Rear closure of a servo motor, IP65, 30,000 a year. Datum: the housing's rear face on the shaft's axis, z rearward, x toward the cables.

- Housing: bore 75 H7, 6.5 deep; M4 threads at (35, 21.5) and its quarter turns.
- M6 mounting screws pass outside at (±31.8, ±31.8), heads 10 across.
- Bearing: 32 outside, z -7 to 2, 200 N across; a spring behind needs 2 mm.
- A hub 11 across turns through the middle.
- Encoder board: underside z 14, M3 screws on a 39 circle at 70, 180 and 285 degrees.
- Power socket, 5.6 x 16.5, at radius 26 and 45 degrees, long side tangential, plugged from behind.
- Cables of 7 and 6 leave forward at x 45.2, y 6.75 and -4.75, sealed by one rubber grommet with a 1.5 mm flange on the rear side. Behind the flange they need clamping, by jaws 6.5 long that reach 6.3 from the cables' middle toward the shaft.
- Cover: M3 screws at (35, -21.5), its quarter turns, and (57.8, 1).
- Earth connection.

So many seats, posts and openings in one plate call for a die casting, in A380. Joint face, spigot and bearing seat are turned in one chucking, so that the bearing lies true to the housing.

The spigot is 74.97 mm across and 4.5 mm long. Its groove, 72.6 mm across, squeezes a 1.5 mm O-ring to 1.2 mm. The bearing's bore ends at z 4, which leaves the spring its 2 mm and 2 mm of metal behind it. The web is 3 mm thick, and the hub has a hole of 13 mm.

Three posts, 7 mm across, rise 8 mm from a deck at z 6 to carry the board. The deck stands 1.5 mm proud of the rim and locates the cover's gasket. A window leaves at least 0.8 mm round the power socket.

On the cable side an ear holds one slot for both cables, beside a post for their clamp. The earth screw's boss stands out on both sides of the web, for 6 mm of M4 thread. Flutes at the corners let the mounting screws pass.

The part in CadQuery (millimetres):

```python
"""End shield."""

import cadquery as cq
from math import acos, atan2, copysign, cos, radians, sin, tan

FRAME = 80
BOLT_CIRCLE = 90
BOLT_AT = BOLT_CIRCLE / 2 * cos(radians(45))
CHAMFER, EDGE_BREAK = 0.5, 0.3
TAP_DRILL = {3: 2.5, 4: 3.3, 5: 4.2, 8: 6.8}
HOUSING_L = 74.5
FLUTE_R = 5.7
FLUTE_EASE = 1.5  # a flute's root has this much more radius than its half width; the housing, fluted alike, keeps 1.8 of wall round the O-ring
BODY_DRAFT = 0.5  # the housing narrows toward the rear by this angle, and the shield takes up its outline there
STOCK = 0.5  # on the casting's machined faces
FLOOR_R = 1
CAST_R = 0.6
CORE_DRAFT = 2
SPIGOT_BORE = 75
REAR_BEARING, REAR_BEARING_Z = (15, 32, 9, 20.4), 67.5  # 6002, floating
REAR_BEARING_END = REAR_BEARING_Z + REAR_BEARING[2]
WAVE_ROOM = 2
PHASE_CIRCLE = 52
PHASE_ANGLE = 45
PHASE_SOCKET = (5.6, 16.5, 10)
SHIELD_T, SHIELD_LOBE_R, SHIELD_DRAFT = 4.5, 3.5, 1.5
REAR_TAPER = HOUSING_L * tan(radians(BODY_DRAFT))
REAR_FLAT, REAR_FLUTE_R = FRAME / 2 - REAR_TAPER, FLUTE_R + REAR_TAPER
DECK_H, DECK_PLAY = 1.5, 0.2  # a raised deck fills the gasket's window and locates it
DECK = SHIELD_T + DECK_H
SPIGOT_L, SPIGOT_PLAY, SPIGOT_IN, WEB_T, WEB_R = 4.5, 0.03, 69, 3, 0.8
ORING_GROOVE_D = 72.6
ORING_GROOVE_W = 2.3
ORING_Z = -2.2
REAR_BOSS_D, HUB_HOLE = 38, 13
REAR_BOSS_Z = REAR_BEARING_Z - CHAMFER - HOUSING_L
REAR_FLOOR_Z = REAR_BEARING_END + WAVE_ROOM - HOUSING_L
SCREW_OUT, SCREW_SIDE = 35, 21.5
SHIELD_SCREWS = [(SCREW_OUT, SCREW_SIDE), (-SCREW_SIDE, SCREW_OUT), (-SCREW_OUT, -SCREW_SIDE), (SCREW_SIDE, -SCREW_OUT)]
SHIELD_HOLE = 4.5
COVER_SCREW = (3, 16)
BOARD_SCREW = (3, 6)
POST_TAP = 5.5
POST_DRILL = 7
POST_CIRCLE, POST_ANGLES, POST_D, POST_H = 39, (70, 180, 285), 7, 8  # uneven: the board fits one way
WINDOW_PLAY = 1  # round the phase socket
EARTH_SCREW, EARTH_AT, EARTH_BOSS_D, EARTH_BOSS_H = (4, 8), (6, 29), 9, 1.5  # the boss stands on both sides of the web
OUTLET_X, OUTLET_Y, CABLE_PITCH, EAR_R, OUTLET_R = 45.2, 1, 11.5, 9.3, 4.9
HOOD_SCREW, HOOD_LUG_R, HOOD_BLEND = (57.8, OUTLET_Y), 4.2, 0.8  # a fifth screw holds the hood's tip down
COVER_SCREWS = [*[(x, -y) for x, y in SHIELD_SCREWS], HOOD_SCREW]
BUSH_FLANGE_T = 1.5
BUSH_SQUEEZE = 0.25
JAW_R = 6.3
JAW_W = 6.5
CLAMP_POST_T, CLAMP_POST_W = 6, 14
CLAMP_X, CLAMP_H = OUTLET_X - JAW_R, BUSH_FLANGE_T - BUSH_SQUEEZE + JAW_W / 2  # the post's face, and its screw over the deck
COVER_LOBE_R = 2
NOTCH_OUT = 31
NOTCH_SIDE = 17.5
NOTCH_DRAFT = 3.5
COVER_WALL = 2.5
COVER_ROOM_R = 2.5


def polar(diameter, angle):
    return diameter / 2 * cos(radians(angle)), diameter / 2 * sin(radians(angle))


def lean(length, angle):
    return length * tan(radians(angle))


POSTS = [polar(POST_CIRCLE, angle) for angle in POST_ANGLES]
PHASE_AT = polar(PHASE_CIRCLE, PHASE_ANGLE)
SPIGOT_R = (SPIGOT_BORE - SPIGOT_PLAY) / 2
SPIGOT = [(SPIGOT_R - EDGE_BREAK, -SPIGOT_L), (SPIGOT_R, EDGE_BREAK - SPIGOT_L), (SPIGOT_R, 0)]
REAR_SEAT = [(REAR_BEARING[1] / 2 + CHAMFER, REAR_BOSS_Z), (REAR_BEARING[1] / 2, REAR_BOSS_Z + CHAMFER), (REAR_BEARING[1] / 2, REAR_FLOOR_Z)]


def turned(points):
    """A round feature, through (radius, z) points."""
    return cq.Workplane("XZ").polyline(points).close().revolve(360, (0, 0, 0), (0, 1, 0))


def closed_at(radius, contour):
    """The ring between a turned contour and a cylinder of this radius."""
    return turned([(radius, contour[0][1]), *contour, (radius, contour[-1][1])])


def quarter_turns(corners, turns):
    """The (x, y, radius) corners, repeated at each of these quarter turns."""
    placed = []
    for turn in turns:
        c, s = ((1, 0), (0, 1), (-1, 0), (0, -1))[turn]
        placed += [(c * x - s * y, s * x + c * y, r) for x, y, r in corners]
    return placed


def rounded(corners, z, inset=0):
    """A wire round counterclockwise (x, y, radius) corners, drawn inward by inset."""
    points = [cq.Vector(x, y, z) for x, y, _ in corners]
    arcs = []
    for i, (point, corner) in enumerate(zip(points, corners)):
        before = (point - points[i - 1]).normalized()
        after = (points[(i + 1) % len(points)] - point).normalized()
        turn = atan2(before.cross(after).z, before.dot(after))
        way = copysign(1, turn)
        radius = corner[2] - way * inset
        bisector = (after - before).normalized()
        tip = point + bisector * (way * inset / cos(turn / 2))
        reach = radius * tan(abs(turn) / 2)
        arcs.append((tip - before * reach, tip + bisector * (radius / cos(turn / 2) - radius), tip + after * reach))
    edges = []
    for arc, following in zip(arcs, arcs[1:] + arcs[:1]):
        edges.append(cq.Edge.makeThreePointArc(*arc))
        if (following[0] - arc[2]).Length > 1e-5:
            edges.append(cq.Edge.makeLine(arc[2], following[0]))
    return cq.Wire.assembleEdges(edges)


def drafted(corners, z, height, angle):
    """A body from z up, with sides that lean inward and meet the outline at z = 0."""
    wires = [rounded(corners, level, lean(level, angle)) for level in (z, z + height)]
    return cq.Workplane(obj=cq.Solid.makeLoft(wires, True))


def body_outline(flat, flute_r, lobe_r):
    """A square with a flute round each mounting screw, the cable outlet, and the screw's lug at its tip."""
    side, ear_x, ear_y = BOLT_AT - flute_r, OUTLET_X + EAR_R, CABLE_PITCH / 2 + EAR_R
    lug_x = HOOD_SCREW[0] + HOOD_LUG_R
    ear = [
        (flat, OUTLET_Y - ear_y, COVER_LOBE_R), (ear_x, OUTLET_Y - ear_y, EAR_R),
        (ear_x, OUTLET_Y - HOOD_LUG_R, HOOD_BLEND), (lug_x, OUTLET_Y - HOOD_LUG_R, HOOD_LUG_R),
        (lug_x, OUTLET_Y + HOOD_LUG_R, HOOD_LUG_R), (ear_x, OUTLET_Y + HOOD_LUG_R, HOOD_BLEND),
        (ear_x, OUTLET_Y + ear_y, EAR_R), (flat, OUTLET_Y + ear_y, COVER_LOBE_R),
    ]
    flute = [(flat, side, lobe_r), (side, side, flute_r + FLUTE_EASE), (side, flat, lobe_r)]
    return ear + quarter_turns(flute, range(4))


def cover_room(wall=COVER_WALL):
    """The inside of the cover at its rim."""
    flat, side, lug, hood_r = REAR_FLAT - wall, NOTCH_SIDE - wall, NOTCH_OUT - wall, EAR_R - wall
    across_flutes = BOLT_CIRCLE - 2 * (REAR_FLUTE_R + wall)
    bevel = across_flutes / 2 / cos(radians(45)) - lug
    quarter = [(x, y, COVER_ROOM_R) for x, y in ((flat, side), (lug, side), (lug, bevel), (bevel, lug), (side, lug), (side, flat))]
    hood_x = OUTLET_X + hood_r
    low, high = [OUTLET_Y + way * (CABLE_PITCH / 2 + hood_r) for way in (-1, 1)]
    # the hood's upper side runs into the rounded corner beside it, and the blend meets that arc
    arc_x, reach = flat - COVER_ROOM_R, COVER_ROOM_R + HOOD_BLEND
    turn = acos((high + HOOD_BLEND - side + COVER_ROOM_R) / reach)
    hood = [
        (flat, low, HOOD_BLEND), (hood_x, low, hood_r), (hood_x, high, hood_r),
        (arc_x + reach * sin(turn) - HOOD_BLEND * tan(turn / 2), high, HOOD_BLEND),
        (arc_x + COVER_ROOM_R * tan(turn / 2), side, COVER_ROOM_R),
    ]
    return hood + quarter[1:] + quarter_turns(quarter, (1, 2, 3))


def through_holes(places, diameter):
    return cq.Workplane("XY").pushPoints(places).circle(diameter / 2).extrude(FRAME / 2, both=True)


def tapped_holes(places, z, thread, tap_depth, drill_depth):
    """Blind tapped holes that open toward +z."""
    threads = cq.Workplane("XY", origin=(0, 0, z)).pushPoints(places).circle(thread / 2).extrude(-tap_depth)
    drills = cq.Workplane("XY", origin=(0, 0, z)).pushPoints(places).circle(TAP_DRILL[thread] / 2).extrude(-drill_depth)
    return threads.union(drills)


def shield_casting():
    """The end shield as it leaves the die, but for the phase socket's window."""
    web_z, seat_r, floor_z = DECK - WEB_T, REAR_BEARING[1] / 2 - EDGE_BREAK, REAR_FLOOR_Z - STOCK
    rim_foot = (SPIGOT_IN / 2 - lean(web_z + SPIGOT_L, 2 * CORE_DRAFT), web_z)
    boss_foot = (REAR_BOSS_D / 2 + lean(web_z - REAR_BOSS_Z, CORE_DRAFT), web_z)
    seat_foot = (seat_r - STOCK, floor_z)
    dish = turned([
        (0, SHIELD_T), (SPIGOT_R + STOCK, SHIELD_T), (SPIGOT_R + STOCK, -STOCK), (SPIGOT_R + EDGE_BREAK, -SPIGOT_L), (SPIGOT_IN / 2, -SPIGOT_L),
        rim_foot, boss_foot, (REAR_BOSS_D / 2, REAR_BOSS_Z), (seat_r, REAR_BOSS_Z), seat_foot, (0, floor_z),
    ])
    dish = dish.edges("%CIRCLE").filter(lambda e: web_z - 0.01 < e.Center().z < floor_z + 0.01).fillet(WEB_R)

    casting = (
        drafted(body_outline(REAR_FLAT, REAR_FLUTE_R, SHIELD_LOBE_R), -STOCK, SHIELD_T + STOCK, SHIELD_DRAFT)
        .cut(through_holes([(0, 0)], 2 * SPIGOT_R))
        .union(dish)
    )

    casting = casting.union(drafted(cover_room(COVER_WALL + DECK_PLAY), SHIELD_T, DECK_H, NOTCH_DRAFT))
    rim = casting.faces("|Z").faces(">Z[-2]").val()
    casting = casting.newObject(rim.innerWires()[0].Edges()).fillet(CHAMFER)

    for x, y in POSTS:
        casting = casting.union(
            cq.Workplane(obj=cq.Solid.makeCone(POST_D / 2, POST_D / 2 - lean(POST_H, CORE_DRAFT), POST_H, cq.Vector(x, y, DECK)))
        )
    casting = (
        casting.edges("%CIRCLE")
        .filter(lambda e: abs(e.Center().z - DECK) < 0.01 and abs(e.radius() - POST_D / 2) < 0.01)
        .fillet(WEB_R)
    )

    # the clamp post has its full size at z = 0
    post_t, inset = CLAMP_POST_T + STOCK, lean(DECK, CORE_DRAFT)
    post_x = CLAMP_X + STOCK - post_t / 2
    clamp_post = (
        cq.Workplane("XY", origin=(post_x, OUTLET_Y, DECK))
        .sketch().rect(post_t - 2 * inset, CLAMP_POST_W - 2 * inset).vertices().fillet(FLOOR_R - inset).finalize()
        .extrude(CLAMP_H + JAW_W / 2, taper=CORE_DRAFT)
    )
    casting = casting.union(clamp_post)
    casting = casting.edges(
        cq.selectors.BoxSelector(
            (post_x - post_t / 2 - 0.1, OUTLET_Y - CLAMP_POST_W / 2 - 0.1, DECK - 0.1),
            (post_x + post_t / 2 + 0.1, OUTLET_Y + CLAMP_POST_W / 2 + 0.1, DECK + 0.1),
            boundingbox=True,
        )
    ).fillet(CAST_R)

    for z, way in ((DECK, 1), (web_z, -1)):
        boss = cq.Solid.makeCone(
            EARTH_BOSS_D / 2, EARTH_BOSS_D / 2 - EDGE_BREAK, EARTH_BOSS_H, cq.Vector(*EARTH_AT, z), cq.Vector(0, 0, way)
        )
        casting = casting.union(cq.Workplane(obj=boss))

    outlet = (
        cq.Workplane("XY", origin=(OUTLET_X, OUTLET_Y, DECK))
        .slot2D(CABLE_PITCH + 2 * OUTLET_R, 2 * OUTLET_R, 90)
        .extrude(-(DECK + STOCK), taper=CORE_DRAFT)
    )
    return casting.cut(outlet)


def socket_window():
    """The cored opening through which the phase socket stands, so that the plug goes in once the shield is on."""
    spread = lean(DECK, NOTCH_DRAFT)  # the window has its nominal size at z = 0
    room = 2 * (WINDOW_PLAY + spread)
    return (
        cq.Workplane("XY", origin=(*PHASE_AT, DECK))
        .sketch()
        .rect(PHASE_SOCKET[0] + room, PHASE_SOCKET[1] + room, PHASE_ANGLE)
        .vertices().fillet(FLOOR_R + spread)
        .finalize()
        .extrude(-WEB_T, taper=NOTCH_DRAFT)
    )


groove = [(ORING_GROOVE_D / 2, ORING_Z + side * ORING_GROOVE_W / 2) for side in (-1, 1)]
shield = (
    shield_casting()
    .cut(socket_window())
    .cut(closed_at(FRAME, SPIGOT))
    .cut(closed_at(FRAME, groove))
    .cut(closed_at(0, REAR_SEAT))
    .cut(through_holes([(0, 0)], HUB_HOLE))
)
for places, diameter in ((SHIELD_SCREWS, SHIELD_HOLE), (COVER_SCREWS, COVER_SCREW[0]), ([EARTH_AT], EARTH_SCREW[0])):
    shield = shield.cut(through_holes(places, diameter))
shield = shield.cut(tapped_holes(POSTS, DECK + POST_H, BOARD_SCREW[0], POST_TAP, POST_DRILL))
shield = shield.cut(
    cq.Workplane("XY", origin=(CLAMP_X, OUTLET_Y, DECK)).box(JAW_R, 2 * CLAMP_POST_W, POST_H, centered=(False, True, False))
)
shield = shield.cut(
    cq.Workplane("YZ", origin=(CLAMP_X, OUTLET_Y, DECK + CLAMP_H)).circle(COVER_SCREW[0] / 2).extrude(-CLAMP_POST_T)
)

result = shield
```
